On its brake side, a bicycle hub ends in a cap that stands between the frame and the first wheel bearing. All positions are in mm from the cap's frame face.
- Frame: takes a 19 diameter end, with a 12 mm thru-axle passing through.
- Hub axle: 16.97 diameter, starting at 8.5. The cap must not press on its end.
- Bearing: 17 bore, face at 20. Only the inner ring may be touched, below 21 diameter.
- The bearing's housing turns round the cap: 30 bore, from 18.3 inward.
- The thru-axle clamps the cap with 7 kN.
- The cap must pull off by hand, yet stay on when the wheel is out.
- Water must not creep along the axle, and grit should be kept off the bearing.

Pulling off by hand rules out a thread. An O-ring of 16.5 x 1.5 mm in an internal groove grips the axle instead, and stops water there too. The 19.4 mm groove squeezes it by about a fifth.

The cap is turned from 7075-T6 bar and anodised. Its 17.1 mm bore slides over the axle and ends in a floor at 7.5 mm, 1 mm short of the axle's end. The outside widens from 19 to 21.5 mm, which leaves 1.05 mm of wall over the groove. That weakest section has 67 mm², so 7 kN gives 104 MPa, far below yield.

A 20 mm nose, 0.5 mm long, touches the inner ring only. Behind it a 1 mm rim of 29.5 mm diameter runs about 0.25 mm from the housing and shields the bearing.

The model, in CadQuery:

```python
"""Rotor cap."""

import cadquery as cq

THRU_BORE = 12.1
CAP_D = 19
LEAD = 0.5  # lead-in of the thru-axle's bore, and rounding of the frame end
SHELL_AXLE_D = 17
SHELL_BEARING_D = 30
BEARING_CORNER = 0.3
LEFT_BEARING_AT = 20
AXLE_FROM = 8.5
SHOULDER_D = 20
SLIDE_PLAY = 0.1
NOSE_W = 0.5  # length of the nose, which touches the inner ring only
CAP_TAPER_FROM, CAP_TAPER_TO, CAP_WIDE_D, CAP_TAPER_BLEND = 4.5, 12.5, 21.5, 8
CAP_RIM_W, CAP_RIM_GAP, CAP_END_GAP = 1, 0.25, 1
GLAND_D = 19.4
GLAND_W = 2
GLAND_AT = 14


def half_section(outside, bore):
    """The face between two outlines that both run toward the drive side."""
    corners = outside + bore[::-1]
    outline = cq.Wire.makePolygon([cq.Vector(r, z, 0) for r, z, _ in corners], close=True)
    section = cq.Sketch().face(outline)
    for r, z, blend in corners:
        if blend:
            section = section.reset().vertices(cq.selectors.NearestToPointSelector((r, z, 0))).fillet(blend)
    return section.reset()


SHELL_SLIDE_R = (SHELL_AXLE_D + SLIDE_PLAY) / 2
LEFT_RIM_AT, LEFT_RIM_R = LEFT_BEARING_AT - NOSE_W - CAP_RIM_W, SHELL_BEARING_D / 2 - CAP_RIM_GAP
ROTOR_CAP_OUTSIDE = [
    (CAP_D / 2, 0, LEAD), (CAP_D / 2, CAP_TAPER_FROM, CAP_TAPER_BLEND), (CAP_WIDE_D / 2, CAP_TAPER_TO, CAP_TAPER_BLEND),
    (CAP_WIDE_D / 2, LEFT_RIM_AT, 0), (LEFT_RIM_R, LEFT_RIM_AT, 0), (LEFT_RIM_R, LEFT_RIM_AT + CAP_RIM_W, 0),
    (SHOULDER_D / 2, LEFT_RIM_AT + CAP_RIM_W, 0), (SHOULDER_D / 2, LEFT_BEARING_AT, 0)]
ROTOR_CAP_BORE = [
    (THRU_BORE / 2 + LEAD, 0, 0), (THRU_BORE / 2, LEAD, 0),
    (THRU_BORE / 2, AXLE_FROM - CAP_END_GAP, 0), (SHELL_SLIDE_R, AXLE_FROM - CAP_END_GAP, 0),
    (SHELL_SLIDE_R, GLAND_AT, 0), (GLAND_D / 2, GLAND_AT, 0), (GLAND_D / 2, GLAND_AT + GLAND_W, 0), (SHELL_SLIDE_R, GLAND_AT + GLAND_W, 0),
    (SHELL_SLIDE_R, LEFT_BEARING_AT - BEARING_CORNER, 0), (SHELL_SLIDE_R + BEARING_CORNER, LEFT_BEARING_AT, 0)]

section = half_section(ROTOR_CAP_OUTSIDE, ROTOR_CAP_BORE)
result = cq.Workplane("XZ").placeSketch(section).revolve(360, (0, 0, 0), (0, 1, 0))
```
